Each end of a drone's two skids is an open carbon tube, 16 mm outside and 14 inside, in a foam sleeve of 38 mm that ends flush with it. A cap has to close the tube against water, cover the end of the foam, and take knocks when the aircraft slides or is set down on its skid tips; it can be glued, lives outdoors from -20 to 60 °C, and 600 are needed a year.

Knocks, weather and a tube that must be plugged all point to rubber. EPDM stays elastic in the cold and stands sun and ozone, and a simple two-part mould presses the cap in one piece.

The head is 38 mm across, the same as the sleeve, so the foam has no bare edge to tear. It is 5 mm thick, with a 2.5 mm radius round its rim that slides over grass and kerbs instead of catching.

A spigot of 14 mm fills the tube for 10 mm and then tapers over 2 mm, which helps it in. It is hollow, about 8 mm inside, so that it can give a little as it enters a tube on the small side. The hollow ends at the head, so the cap stays watertight. Glue on spigot and head holds it.

The model, in build123d:

```python
"""End cap."""

from build123d import *

SKID_BORE = 14
FOOT_D = 38
END_CAP_T = 5
LOW = (Align.CENTER, Align.CENTER, Align.MIN)


def turned(profile, axis=Axis.Z):
    """The solid of revolution through (radius, station) points, about Z or X."""
    with BuildPart() as part:
        with BuildSketch(Plane.XZ):
            with BuildLine():
                Polyline([p if axis == Axis.Z else p[::-1] for p in profile], close=True)
            make_face()
        revolve(axis=axis)
    return part.part


with BuildPart() as part:
    Cylinder(FOOT_D / 2, END_CAP_T, align=LOW)
    fillet(part.edges().sort_by(Axis.Z)[-1], 2.5)
    add(turned([(3.8, 0), (SKID_BORE / 2, 0), (SKID_BORE / 2, -10), (SKID_BORE / 2 - 1, -12), (4.2, -12)]))

result = part.part
```
